This body carries a hobby servo's motor, angle sensor and lower gear supports; 300,000 a year. In mm: x from the case's middle toward the shaft, z from its underside.

- Walls span z 6.5 to 27, between a 40.7 × 19.7 cover and a top shell with a 38.34 × 17.34 mouth, and pass a 41.2 × 20.3 opening.
- x 10.3: bearing, bore 5, z 26.45–29.45, 160 N sideways. Round it turns a 15 hub, from z 26.45 up, which widens to a 16.9 wheel at z 28.15. Sensor beneath, 11 square × 5, its 3 mm shaft rising through.
- x −0.1: bush 3.5 × 4.2, top z 24.9; above it a 15.3 wheel, z 24.95–25.95.
- x −9.1: motor 16.5 × 13 × 20, front z 23.4, nose 4.5. Its pinion meets that wheel, up to z 26.4. Above, a 2 mm pin starts at z 28.7, inside a turning drum: bore 7.6, ceiling z 30.65, with a 15 wheel round its foot, z 26.4–27.7.
- Screws, 2 mm: (±18, ±7.5).
- Board, 16.6 wide: z 10–11.
- Lead's opening, 6.1 × 3: shaft end, z 5.4.

Everything hangs on one deck, 1.2 mm thick, in a box open at the bottom. That suits injection moulding in PA6-GF30, with the walls drafted 0.5°.

The bearing slides on a hollow post of 4.98 mm, whose bore, 3.25 mm at its narrowest, passes the sensor's shaft. At the post's foot, 160 N × 1.5 mm / 9.8 mm³ gives 24 MPa.

Pinion and upper pin share an axis, so a 7 mm tower bridges the pinion. A window in its side lets the wheel reach the teeth; the mould's core forms it through the deck. The pin is pressed 0.02 mm tight into the tower's top 1.9 mm.

A tapered rim, 0.8 mm high, centres the top shell with 0.02 mm a side, and so lines up the shaft's bearings. Ribs under the deck take the motor's flats with 0.1 mm clearance; four more pinch the sensor by 0.04 mm a side, and four longer ones stop 0.2 mm above the board. The screw holes taper from both ends, so the mould's pins meet half way.

The part in build123d (millimetres):

```python
"""Middle case."""

from math import radians, tan
from typing import NamedTuple
from build123d import *

LENGTH = 40.7
WIDTH = 19.7
CORNER_R = 1.4
LOW_SEAM = 6.5
HIGH_SEAM = 27.0
DRAFT, SHOW_DRAFT, LIP_DRAFT = 0.5, 1.0, 5.0
WALL, TOP_WALL, RIB = 1.2, 1.0, 1.1
FIT, SLIP = 0.1, 0.05  # a side: between the shells and round the motor; round small parts
LEAD_IN, ROOM_R, FLOOR_R = 0.3, 0.55, 0.4  # chamfers of holes; upright and lying corners inside
TOP_LENGTH = LENGTH - 2 * (HIGH_SEAM - LOW_SEAM) * tan(radians(DRAFT))
TOP_WIDTH = TOP_LENGTH - (LENGTH - WIDTH)
SCREW_X, SCREW_Y = 18.0, 7.5
CLEAR_D = 2.35
PILOT_D = 1.75
TUBE_R = 2.0
RIM, RIM_H, RIM_GAP, RIM_FIT = 0.8, 0.8, 8.0, 0.02  # the deck's tapered rim centres the top case, and so the bearings
LIP_H = 0.7  # the cover's lip, half a wall thick, stands in a rebate of the middle case
FAST_LASH, SLOW_LASH = 0.07, 0.06  # backlash of the first and the last two meshes; it takes up the scatter of moulded centres


class Gear(NamedTuple):
    module: float
    teeth: int
    shift: float
    backlash: float

    @property
    def pitch_r(self):
        return self.module * self.teeth / 2

    @property
    def tip_r(self):
        return self.pitch_r + self.module * (1 + self.shift)

    @property
    def root_r(self):
        return self.tip_r - 2.25 * self.module


def gear_pair(module, pinion_teeth, wheel_teeth, backlash, shift=0.45, pinion_lash=0.02):
    """The wheel loses the profile shift that the pinion gains, and takes the rest of the backlash."""
    return Gear(module, pinion_teeth, shift, pinion_lash), Gear(module, wheel_teeth, -shift, round(backlash - pinion_lash, 2))


MOTOR_PINION, WHEEL_1 = gear_pair(0.3, 10, 50, FAST_LASH)  # the finest hob is module 0.3
PINION_2, WHEEL_3 = gear_pair(0.4, 11, 34, SLOW_LASH)
PINION_3, OUTPUT = gear_pair(0.4, 11, 41, SLOW_LASH, shift=0.36)
OUT_X = 10.3
CENTRE_X = OUT_X - OUTPUT.pitch_r - PINION_3.pitch_r
FAR_X = CENTRE_X - WHEEL_3.pitch_r - PINION_2.pitch_r  # the motor stands under the far pin
PIN_D = 2.0
CENTRE_PIN_L, FAR_PIN_L = 15.8, 7.8  # DIN 5402 needle rollers
FAR_PIN_PRESS = 0.02  # in the tower, so that it stands true until the top case takes its other end
END_PLAY, HEAD_ROOM = 0.05, 0.2  # under each gear; over gears, pins and board and under the motor
PRESS = 0.03
DECK_UNDER, DECK_Z = 23.4, 24.6
WHEEL_1_Z = 24.95
DRUM_TOP = 32.05
DRUM_WEB = 1.4
PINION_2_Z = DRUM_TOP - DRUM_WEB
BUSH_D, BUSH_L, BUSH_BOSS_D = 3.5, 4.2, 5.6
BUSH_Z = WHEEL_1_Z - END_PLAY - BUSH_L
TOWER_D, TOWER_TOP = 7.0, PINION_2_Z - END_PLAY
CHAMBER_TOP, WINDOW_TOP = 26.8, 27.3  # room for the motor pinion, and for the edge of wheel 1
PINS_TOP = BUSH_Z + CENTRE_PIN_L
GEAR_GAP = 0.25  # from tooth tips to the case
LOWER_BEARING, HUB_Z = (5.0, 9.0, 3.0), 26.45  # MR95ZZ, static rating 169 N
POST_PLAY = 0.02
POST_STEPS, POST_TOP, POST_BORE = ((8.0, 26.1), (5.9, HUB_Z)), 29.35, 3.35
POST_RIB_TOP = 25.9
MOTOR_FLATS = 13.0
MOTOR_BOSS_D = 4.5
MOTOR_RIB_Y, MOTOR_RIB_Z, PARTITION_Z = 3.0, 12.0, 9.0
POT_W = 11.0
POT_H = 5.0
POT_SCREW_AT = (3.0, 2.0)
POT_SCREW_L = 5.0
POT_BOSS_D = 4.1
POT_NIP = 0.1  # the boss ends short, so that the screw's head clamps the potentiometer
POT_GRIP, POT_RIB_H = 0.04, 4.0  # a side: the ribs pinch its body, so that it can't rock
BOARD_Z = 10.0
BOARD_T = 1.0
BOARD_W = 16.6
BOARD_LEDGE = 0.9
RIBS_X = (OUT_X - 3, OUT_X + 3)
GROMMET_Z = 5.4
GROMMET_SIDE, GROMMET_NECK_H = 3.1, 3.0  # it is this much wider than high
FLANGE_H = GROMMET_NECK_H + 2 * 1.2
FLANGE_SEAT_W = FLANGE_H + GROMMET_SIDE + 0.5
SCREW_PLACES = [(i * SCREW_X, j * SCREW_Y) for i in (-1, 1) for j in (-1, 1)]
ON_FLOOR = (Align.CENTER, Align.CENTER, Align.MIN)


def level(z):
    return Plane.XY.offset(z)


def lean(height, angle=DRAFT):
    """How far a drafted wall leans in over this height."""
    return height * tan(radians(angle))


def corner_blocks(r):
    """Four blocks that reach in from the corners, rounded about the case screws."""
    side = 10
    with BuildSketch(mode=Mode.PRIVATE) as blocks:
        with GridLocations(2 * (SCREW_X - r) + side, 2 * (SCREW_Y - r) + side, 2, 2):
            RectangleRounded(side, side, r)
    return blocks.sketch


def room_outline(length, width, boss_r, corner_r):
    """The inside of a shell, less its four screw bosses."""
    bosses = corner_blocks(boss_r)
    with BuildSketch(mode=Mode.PRIVATE) as room:
        Rectangle(length, width)
        add(bosses, mode=Mode.SUBTRACT)
        fillet([v for v in room.vertices() if abs(v.X) > length / 2 - 0.01 or abs(v.Y) > width / 2 - 0.01], corner_r)
    return room.sketch


def shell_room(length, width, boss_r, mouth_z, end_z, angle=DRAFT, corner_r=ROOM_R, floor_r=FLOOR_R):
    """The room in a shell: it narrows by the draft from its mouth to its closed end, which is rounded."""
    inset = lean(abs(end_z - mouth_z), angle)
    mouth = room_outline(length, width, boss_r, corner_r)
    end = room_outline(length - 2 * inset, width - 2 * inset, boss_r + inset, corner_r)
    with BuildPart(mode=Mode.PRIVATE) as room:
        loft([level(mouth_z) * mouth, level(end_z) * end], ruled=True)
        fillet(room.edges().group_by(Axis.Z)[-1 if end_z > mouth_z else 0], floor_r)
    return room.part


def section(*points):
    """Half the section of a round piece, from (radius, height) corners."""
    with BuildSketch(Plane.XZ, mode=Mode.PRIVATE) as half:
        Polygon(*points, align=None)
    return half.sketch


def lead_in(d, z, way):
    """The cone that chamfers a hole's mouth at z; way is +1 if the hole runs upward from there."""
    return section((0, z), (d / 2 + LEAD_IN, z), (d / 2 - LEAD_IN, z + 2 * way * LEAD_IN), (0, z + 2 * way * LEAD_IN))


def guide_ribs(face, offsets, reach, thick, foot):
    """Ribs that hang from the deck and reach along +X from the face that guides a part; each foot has a lead-in."""
    with BuildPart(mode=Mode.PRIVATE) as ribs:
        with BuildSketch(level(DECK_UNDER)):
            with Locations([(face, y) for y in offsets]):
                Rectangle(reach, thick, align=(Align.MIN, Align.CENTER))
        extrude(amount=foot - DECK_UNDER, taper=DRAFT)
        chamfer(ribs.edges().group_by(Axis.Z)[0].group_by(Axis.X)[0], LEAD_IN)
    return ribs.part


def grommet_notch():
    """The opening at the lower seam that takes the grommet's neck; it is widest at the seam."""
    half, low, high = (GROMMET_NECK_H + GROMMET_SIDE) / 2, GROMMET_Z - GROMMET_NECK_H / 2, GROMMET_Z + GROMMET_NECK_H / 2
    with BuildSketch(Plane.YZ.offset(LENGTH / 2 - 2 * WALL), mode=Mode.PRIVATE) as notch:
        with BuildLine():
            Polyline((0, low), (half, low), (half + SLIP, LOW_SEAM), (half, high), (0, high))
            mirror(about=Plane.YZ)
        make_face()
    return notch.sketch


def wheel_window():
    """The slot through deck and tower where wheel 1 reaches the motor pinion."""
    start = CENTRE_X - WHEEL_1.tip_r - GEAR_GAP
    with BuildSketch(level(DECK_UNDER), mode=Mode.PRIVATE) as window:
        with Locations((start, 0)):
            Rectangle(FAR_X + TOWER_D / 2 + GEAR_GAP - start, TOWER_D + GEAR_GAP, align=(Align.MIN, Align.CENTER))
    return window.sketch


room = shell_room(LENGTH - 2 * WALL, WIDTH - 2 * WALL, TUBE_R, LOW_SEAM, DECK_UNDER)
rim_l, rim_w = TOP_LENGTH - 2 * (TOP_WALL + RIM_FIT), TOP_WIDTH - 2 * (TOP_WALL + RIM_FIT)
tray = shell_room(rim_l - 2 * RIM, rim_w - 2 * RIM, TUBE_R + LEAD_IN, HIGH_SEAM + RIM_H, DECK_Z, SHOW_DRAFT, 0.2, 0.15)
notch, window, waist = grommet_notch(), wheel_window(), (LOW_SEAM + HIGH_SEAM) / 2
in_wall_x, in_wall_y = (TOP_LENGTH - WALL) / 2, (TOP_WIDTH - WALL) / 2
pot_side, motor_side, pot_foot = POT_W / 2 - POT_GRIP, MOTOR_FLATS / 2 + FIT, DECK_UNDER - POT_RIB_H
partition = guide_ribs(motor_side, [0], RIB, 2 * in_wall_y, PARTITION_Z)
motor_ribs = guide_ribs(motor_side, [-MOTOR_RIB_Y, MOTOR_RIB_Y], FAR_X + in_wall_x - motor_side, RIB, MOTOR_RIB_Z)
pot_ribs = guide_ribs(pot_side, [x - OUT_X for x in RIBS_X], in_wall_y - pot_side, RIB - 2 * SLIP, pot_foot)
pot_end_rib = guide_ribs(POT_W / 2 + SLIP, [0], in_wall_x - OUT_X - pot_side, RIB, pot_foot)
bush_d, far_pin_d, nose_d, post_r = BUSH_D - PRESS, PIN_D - FAR_PIN_PRESS, MOTOR_BOSS_D + SLIP, (LOWER_BEARING[0] - POST_PLAY) / 2
post_lead = section((post_r - LEAD_IN, POST_TOP), (post_r + FIT, POST_TOP), (post_r + FIT, POST_TOP - LEAD_IN - FIT))
mouths = [(FAR_X, 0, lead_in(far_pin_d, TOWER_TOP, -1)), (FAR_X, 0, lead_in(nose_d, DECK_UNDER, 1)),
          (CENTRE_X, 0, lead_in(bush_d, DECK_Z, -1)), (OUT_X, 0, lead_in(POST_BORE, DECK_UNDER, 1)), (OUT_X, 0, post_lead),
          (*POT_SCREW_AT, lead_in(PILOT_D, DECK_UNDER - POT_H + POT_NIP, 1))]
with BuildPart() as case:
    with BuildSketch(level(LOW_SEAM)):
        RectangleRounded(LENGTH, WIDTH, CORNER_R)
    extrude(amount=HIGH_SEAM - LOW_SEAM, taper=DRAFT)
    add(room, mode=Mode.SUBTRACT)
    # Rebate for the cover's lip; the wall stays full behind the grommet's flange
    with BuildPart(mode=Mode.SUBTRACT):
        with BuildSketch(level(LOW_SEAM)):
            RectangleRounded(LENGTH - WALL, WIDTH - WALL, CORNER_R - WALL / 2)
        extrude(amount=LIP_H + FIT, taper=LIP_DRAFT)
        with BuildSketch(level(LOW_SEAM + LIP_H + FIT)):
            with Locations((LENGTH / 2, 0)):
                Rectangle(4 * WALL, FLANGE_SEAT_W)
        extrude(amount=-LIP_H - FIT, taper=LIP_DRAFT, mode=Mode.SUBTRACT)
    # The rim locates the top case, and leaves room for wheel 1; the deck lies sunk inside it
    with BuildSketch(level(HIGH_SEAM)):
        Rectangle(rim_l, 2 * (SCREW_Y - TUBE_R - 3 * LEAD_IN))
        Rectangle(2 * (SCREW_X - TUBE_R - 3 * LEAD_IN), rim_w)
        with Locations((CENTRE_X, 0)):
            Rectangle(RIM_GAP, WIDTH, mode=Mode.SUBTRACT)
    extrude(amount=RIM_H, taper=LIP_DRAFT)
    add(tray, mode=Mode.SUBTRACT)
    with BuildSketch(level(HIGH_SEAM)):
        with Locations((CENTRE_X, 0)):
            Circle(WHEEL_1.tip_r + 2 * GEAR_GAP)
    extrude(amount=DECK_Z - HIGH_SEAM, taper=SHOW_DRAFT, mode=Mode.SUBTRACT)
    # Hollow post for the lower bearing, braced to the side walls, its steps cut back for wheel 1
    with BuildSketch(level(DECK_Z)):
        with Locations((OUT_X, 0)):
            Rectangle(RIB, 2 * in_wall_y)
    extrude(amount=POST_RIB_TOP - DECK_Z, taper=SHOW_DRAFT)
    for d, top in POST_STEPS:
        with BuildSketch(level(DECK_Z)):
            with Locations((OUT_X, 0)):
                Circle(d / 2)
                with Locations((-post_r - SLIP / 2 - lean(top - DECK_Z, DRAFT), 0)):
                    Rectangle(d, d, align=(Align.MAX, Align.CENTER), mode=Mode.SUBTRACT)
        extrude(amount=top - DECK_Z, taper=DRAFT)
    with BuildSketch(level(HUB_Z)):
        with Locations((OUT_X, 0)):
            Circle(post_r)
    extrude(amount=POST_TOP - HUB_Z)
    # The tower bridges the motor pinion and carries the far pin
    with Locations((FAR_X, 0, DECK_Z)):
        Cone(TOWER_D / 2, TOWER_D / 2 - lean(TOWER_TOP - DECK_Z, SHOW_DRAFT), TOWER_TOP - DECK_Z, align=ON_FLOOR)
    chamfer(case.edges().group_by(Axis.Z)[-1], LEAD_IN)
    extrude(window, amount=WINDOW_TOP - DECK_UNDER, taper=SHOW_DRAFT, mode=Mode.SUBTRACT)
    with BuildSketch(level(DECK_UNDER)):
        with Locations((FAR_X, 0)):
            Circle(nose_d / 2)
    extrude(amount=CHAMBER_TOP - DECK_UNDER, taper=DRAFT, mode=Mode.SUBTRACT)
    # Motor pocket: a partition and two ribs take the can's flats
    with Locations((FAR_X, 0)):
        add(partition)
        add(motor_ribs, rotation=(0, 0, 180))
    # Four ribs pinch the potentiometer and a fifth guides it; longer ones keep the board on the cover's posts
    with Locations((OUT_X, 0)):
        add(pot_ribs, rotation=(0, 0, 90))
        add(pot_ribs, rotation=(0, 0, -90))
        add(pot_end_rib)
    with BuildSketch(level(DECK_UNDER)):
        with Locations([(x, BOARD_W / 2 - BOARD_LEDGE) for x in RIBS_X]):
            Rectangle(RIB + 2 * SLIP, in_wall_y - BOARD_W / 2 + BOARD_LEDGE, align=(Align.CENTER, Align.MIN))
        mirror(about=Plane.XZ)
    extrude(amount=BOARD_Z + BOARD_T + HEAD_ROOM - DECK_UNDER, taper=DRAFT)
    # The bosses for the pin bush and the potentiometer's screw run into one
    with BuildSketch(level(DECK_UNDER)):
        with Locations((CENTRE_X, 0)):
            Circle(BUSH_BOSS_D / 2)
        with Locations((FAR_X + motor_side + RIB / 2, 0)):
            Rectangle(WIDTH, WIDTH, align=(Align.MAX, Align.CENTER), mode=Mode.SUBTRACT)
    extrude(amount=BUSH_Z - TOP_WALL - DECK_UNDER, taper=SHOW_DRAFT)
    with BuildSketch(level(DECK_UNDER)):
        with Locations(POT_SCREW_AT):
            Circle(POT_BOSS_D / 2)
        with Locations((OUT_X, 0)):
            Rectangle(POT_W + 2 * SLIP, POT_W, mode=Mode.SUBTRACT)
    extrude(amount=POT_NIP - POT_H, taper=DRAFT)
    with BuildSketch(level(DECK_UNDER - POT_H)):
        with Locations(POT_SCREW_AT):
            Circle(PILOT_D / 2)
    extrude(amount=POT_SCREW_L + 0.5, taper=DRAFT, mode=Mode.SUBTRACT)
    # Holes for bush, far pin, potentiometer shaft and case screws
    with Locations((CENTRE_X, 0, BUSH_Z)):
        Cylinder(bush_d / 2, BUSH_L, align=ON_FLOOR, mode=Mode.SUBTRACT)
    with Locations((FAR_X, 0, PINS_TOP - FAR_PIN_L)):
        Cylinder(far_pin_d / 2, FAR_PIN_L, align=ON_FLOOR, mode=Mode.SUBTRACT)
    with BuildSketch(level(DECK_UNDER)):
        with Locations((OUT_X, 0)):
            Circle(POST_BORE / 2)
    extrude(amount=POST_TOP - DECK_UNDER, taper=DRAFT, mode=Mode.SUBTRACT)
    for mouth_z in (LOW_SEAM, HIGH_SEAM):
        with BuildSketch(level(mouth_z)):
            with Locations(SCREW_PLACES):
                Circle(CLEAR_D / 2)
        extrude(amount=waist - mouth_z, taper=DRAFT, mode=Mode.SUBTRACT)
    for x, y, mouth in mouths:
        revolve(Pos(x, y) * mouth, Axis((x, y, 0), (0, 0, 1)), mode=Mode.SUBTRACT)
    extrude(notch, amount=3 * WALL, dir=(1, 0, 0), mode=Mode.SUBTRACT)

result = case.part
```
